This part carries a drone's tail motor and tilts it 35° each way. Datum: the tilt axis where it enters the part; x outward along it, z up.

- Shaft along the axis: 3.0 mm plain to x = 6.6, then M3 to x = 12.6. It is a socket-head screw that comes from the inner side; it is drawn back 5 mm while the nut goes in, then driven into it. A locknut, 5.5 mm across flats and 4 mm high, must be fitted and held.
- Two ball studs, M2 × 4 thread, with ball centres at x = 3.5, 19 mm either side. Their shoulders seat 7.5 mm inboard of the balls.
- The 28 mm motor hangs below z = 0 at x = 28. Its four M3 threads are 16 mm apart on one diagonal, 19 mm on the other. The face also has holes 25 mm apart on the first diagonal, for a motor that needs them in place of the 16 mm pair.
- An 11 mm propeller adapter turns above the motor from z = 4.5.
- Thrust 8 N upward; low weight matters.
- 500 a year.

Shaft, studs and motor face must stay true to each other, so I mill one piece of 6061-T6 and anodise it.

The root is 8 mm long and 9 mm thick round a 3.05 mm bore. Its 23 mm width puts the stud shoulders where the balls need them. Just beyond it, a 7.5 × 13 mm window takes the nut. At least 5 mm of plate remains on each side: 8 N × 20 mm on two strips 2.5 mm thick gives 15 MPa, even without the ribs.

The motor face is a 2.5 mm disc of 16 mm radius, with an 8.5 mm shaft hole. Two 2 mm ribs slope down to it from the root, with a hollow between them to save weight. The screw holes are countersunk because the adapter passes over the inner heads; flush heads leave it 2 mm. The studs' threads are cut in a jig afterwards.

CAD program (CadQuery, mm):

```python
"""Tilt platform."""

from math import acos, atan2, cos, degrees, hypot, radians, sin, tan
import cadquery as cq

M3_CLEAR = 3.2
PITCH = {2: 0.4, 2.5: 0.45, 3: 0.5}
CLAMP_T = 5
FACE_R, FACE_T, SHAFT_HOLE = 16, 2.5, 8.5
MOTOR_HOLES = [(16, -45), (25, -45), (19, 45)]  # spacing, direction
COUNTERSINK, SPOT_D = 6.72, 8  # ISO 10642 M3; room above the head
RIB_BLEND = 2
DISH_R = 3.2
PLATFORM_BORE = 3.05
BEARING_LEAD_IN = 0.3
PLATFORM_AT, PLATFORM_ROOT_L, TAIL_AXIS = 40, 8, 68
PLATFORM_W, PLATFORM_CORNER, PLATFORM_KEEL, PLATFORM_RIB_END, PLATFORM_RIB_W = 23, 2.5, 4, 25, 2
NUT_WINDOW = (7.5, 13, 2.6)
LINK_X = 43.5
STUD_THREAD_L = 4
HEEL_R = 8
SIDES = (1, -1)


def polar(r, angle, about=(0, 0)):
    return (about[0] + r * cos(radians(angle)), about[1] + r * sin(radians(angle)))


PLATFORM_AXIS = TAIL_AXIS - PLATFORM_AT


def motor_holes(x):
    return [polar(side * spacing / 2, angle, (x, 0)) for spacing, angle in MOTOR_HOLES for side in SIDES]


def tapped(x, y, d, depth):
    """Blind tapped hole that enters along -y at (x, y); the drill runs three pitches deeper."""
    core, drilled = (d - PITCH[d]) / 2, depth + 3 * PITCH[d]
    return (
        cq.Workplane("XY", origin=(x, y, 0))
        .polyline([
            (0, 0),
            (d / 2, 0),
            (d / 2, -depth),
            (core, -depth),
            (core, -drilled),
            (0, -drilled - core * tan(radians(20))),
        ])
        .close()
        .revolve(360, (0, 0, 0), (0, 1, 0))
    )


def platform_flare():
    """Where the tangent from the root's rear corner meets the round end."""
    dx, dy = PLATFORM_ROOT_L - PLATFORM_AXIS, PLATFORM_W / 2
    return polar(FACE_R, degrees(atan2(dy, dx) - acos(FACE_R / hypot(dx, dy))), (PLATFORM_AXIS, 0))


def platform_edge(x):
    """Half the platform's width along its flare."""
    far, wide = platform_flare()
    return PLATFORM_W / 2 + (wide - PLATFORM_W / 2) * (x - PLATFORM_ROOT_L) / (far - PLATFORM_ROOT_L)


def platform_dish():
    """The hollow between the motor face's two ribs."""
    start, end = PLATFORM_ROOT_L, PLATFORM_AXIS + DISH_R
    half_start, half_end = (platform_edge(x) - PLATFORM_RIB_W for x in (start, end))
    return (
        cq.Workplane("XY", origin=(0, 0, FACE_T))
        .polyline([(start, -half_start), (end, -half_end), (end, half_end), (start, half_start)])
        .close()
        .extrude(CLAMP_T)
        .edges("|Z")
        .fillet(DISH_R)
        .faces("<Z")
        .edges()
        .fillet(RIB_BLEND)
    )


def rib_slope(start, end, tip):
    """From the side: what lies above the sloping ribs and the motor face."""
    return (
        cq.Workplane("XZ")
        .polyline([(start, CLAMP_T), (end, FACE_T), (tip, FACE_T), (tip, CLAMP_T)])
        .close()
        .extrude(FACE_R, both=True)
    )


def nut_window():
    length, width, corner = NUT_WINDOW
    return (
        cq.Workplane("XY", origin=(PLATFORM_ROOT_L, 0, 0))
        .box(length, width, CLAMP_T, centered=(False, True, False))
        .edges("|Z")
        .fillet(corner)
    )


tip = PLATFORM_AXIS + FACE_R
flare_x, flare_y = platform_flare()

platform = (
    cq.Workplane("XY", origin=(0, 0, -PLATFORM_KEEL))
    .moveTo(flare_x, -flare_y)
    .threePointArc((tip, 0), (flare_x, flare_y))
    .lineTo(PLATFORM_ROOT_L, PLATFORM_W / 2)
    .lineTo(0, PLATFORM_W / 2)
    .lineTo(0, -PLATFORM_W / 2)
    .lineTo(PLATFORM_ROOT_L, -PLATFORM_W / 2)
    .close()
    .extrude(PLATFORM_KEEL + CLAMP_T)
    .edges("|Z and <X")
    .fillet(PLATFORM_CORNER)
    .edges("|Z")
    .filter(lambda e: abs(e.Center().x - PLATFORM_ROOT_L) < 0.01)
    .fillet(HEEL_R)
)

below_face = cq.Workplane("XY", origin=(PLATFORM_ROOT_L, 0, -PLATFORM_KEEL)).box(
    tip, 2 * FACE_R, PLATFORM_KEEL, centered=(False, True, False)
)
platform = (
    platform.cut(below_face)
    .cut(rib_slope(PLATFORM_ROOT_L, PLATFORM_RIB_END, tip))
    .cut(platform_dish())
    .cut(nut_window())
)

# Motor face: shaft hole and countersunk screw holes
platform = (
    platform.copyWorkplane(cq.Workplane("XY", origin=(0, 0, FACE_T + (SPOT_D - COUNTERSINK) / 2)))
    .pushPoints([(PLATFORM_AXIS, 0)])
    .hole(SHAFT_HOLE)
    .pushPoints(motor_holes(PLATFORM_AXIS))
    .cskHole(M3_CLEAR, SPOT_D, 90)
    .pushPoints(motor_holes(PLATFORM_AXIS))
    .circle(SPOT_D / 2)
    .cutBlind(CLAMP_T)
)

# Bearing bore along the tilt axis
root_face = cq.Plane(origin=(0, 0, 0), xDir=(0, 1, 0), normal=(-1, 0, 0))
platform = (
    platform.copyWorkplane(cq.Workplane(root_face))
    .pushPoints([(0, 0)])
    .cskHole(PLATFORM_BORE, PLATFORM_BORE + 2 * BEARING_LEAD_IN, 90, depth=PLATFORM_ROOT_L)
)

stud_hole = tapped(LINK_X - PLATFORM_AT, PLATFORM_W / 2, 2, STUD_THREAD_L + 1)
platform = platform.cut(stud_hole).cut(stud_hole.mirror("XZ"))

result = platform
```
